The hollow shaft of a robot joint's motor drives a strain wave gear. A 25 mm cable tube passes through it and turns separately. Positions are along the axis from the front bearing's front face.

- Gear's wave generator: bore 39 H7 with a flat 18.56 mm from the axis, −24.5 to −7.5 mm; pulls forward with about 500 N
- Rubber shaft seal for 40 mm: −4.5 to −0.5 mm
- Ball bearings 40 × 52 × 7: from 0 and from 65 mm
- Magnet ring: bore 43.06 mm, 16 to 56 mm, glued
- Brake disc: 39 mm bore with a like flat, 78 to 99 mm
- Encoder disc: 37 mm bore, 102 to 108 mm
- Bearing 32 × 4 for the cable tube: inside, 98 to 102 mm
- About 10 Nm, 3,200 rpm
- 400 a year

Torque hardly matters here: 10 Nm twists the 39 mm nose round its 28 mm bore with about 1 MPa. The bore gives the cable tube 1.5 mm all round, and the neighbours set the steps outside.

The seal would wear a groove in soft steel, so I choose 42CrMo4, turn it from tube, harden the seal's track and grind the seats. The nose is 39.05 mm, a press fit that holds the wave generator against its pull and carries the 10 Nm several times over by friction. A milled flat, with 0.06 mm of play, takes the torque only if that fit slips. A second flat drives the brake disc.

Between the bearings the shaft grows to 43 mm. Its two ends are the bearings' shoulders, and a 47 mm collar stops the magnet ring at 16 mm. At the rear, a 32 mm pocket takes the tube's bearing. That leaves a 2.5 mm wall under the encoder disc, which carries almost no load.

The model, in OpenSCAD:

```openscad
// Large rotor shaft. z = 0 is the joint's output face; the front bearing's front face, the brief's zero, lies at z = 97.

$fn = 96;
eps = 0.1;

edge = 0.5;  // lead-in chamfers
ball_w = 7;
seal_w = 4;
ball_grip = 0.01;
wave_grip = 0.05;

port_grip = 10;  // of the flange that is screwed to the port

// What surrounds the joint's hollow shaft behind the motor
shaft = 40;
tube = 25;
tip_bearing = [32, 4];  // outside diameter and width; it centres the tube at the encoder
brake_h = 24;
disc_h = 6;

// The joint module. z runs from its output face to its cap.
race_w = 22;  // crossed roller bearing
cup_l = 58;  // strain wave gear, cup type
wave_w = 22;
stack = 40;
end_turn = 8;

race_z = port_grip + 2;
race_top = race_z + race_w;
cup_z = race_top + 1;
gear_z = cup_z + cup_l;
wave_top = gear_z - 3.5;
wave_z = wave_top - wave_w;
nose_z = wave_z + seal_w + 1;
front_z = gear_z + seal_w;
stack_z = front_z + ball_w + 1 + end_turn;
rear_z = stack_z + stack + end_turn + 1;
brake_z = rear_z + 12;
disc_z = brake_z + brake_h + 1;

// The point at a distance c from p on the way to q.
function toward(p, q, c) = p + (q - p) / norm(q - p) * c;

// (diameter, z) corners as (radius, z); a third number chamfers that corner.
function profile(steps) =
    let (n = len(steps), points = [for (s = steps) [s[0] / 2, s[1]]])
    [for (k = [0 : n - 1])
        each len(steps[k]) > 2
            ? [for (j = [k + n - 1, k + 1]) toward(points[k], points[j % n], steps[k][2])]
            : [points[k]]];

// The drive flats of the rotor shaft, from its axis.
flat_x = shaft / 2 - 1.5;
disc_seat = 2 * flat_x;

// The track of the seal, between wave generator and front bearing, is hardened to 55 HRC.
module rotor_shaft_section() {
    d = shaft;
    bore = tube + 3;
    nose = d - 1 + wave_grip;
    seat = d + ball_grip;
    end = disc_z + disc_h;
    front = front_z + ball_w;
    tip = tip_bearing[0] - ball_grip;
    floor_z = disc_z - tip_bearing[1];

    polygon(profile([
        [bore, nose_z], [nose, nose_z, edge], [nose, wave_top],
        [seat, wave_top + edge], [seat, front],
        [d + 3, front], [d + 3, stack_z - 2],
        [d + 7, stack_z - 2], [d + 7, stack_z],
        [d + 3, stack_z], [d + 3, rear_z, 0.3],
        [seat, rear_z], [seat, brake_z + 1 - edge],
        [d - 1, brake_z + 1], [d - 1, disc_z],
        [disc_seat, disc_z], [disc_seat, end, 0.3],
        [tip, end, 0.3], [tip, floor_z], [bore, floor_z]
    ]));
}

rotor_shaft_flats = [[nose_z - eps, wave_top], [brake_z + 1, disc_z]];

difference() {
    rotate_extrude() rotor_shaft_section();
    for (z = rotor_shaft_flats)
        translate([flat_x, -shaft / 2, z[0]])
            cube([10, shaft, z[1] - z[0]]);
}
```
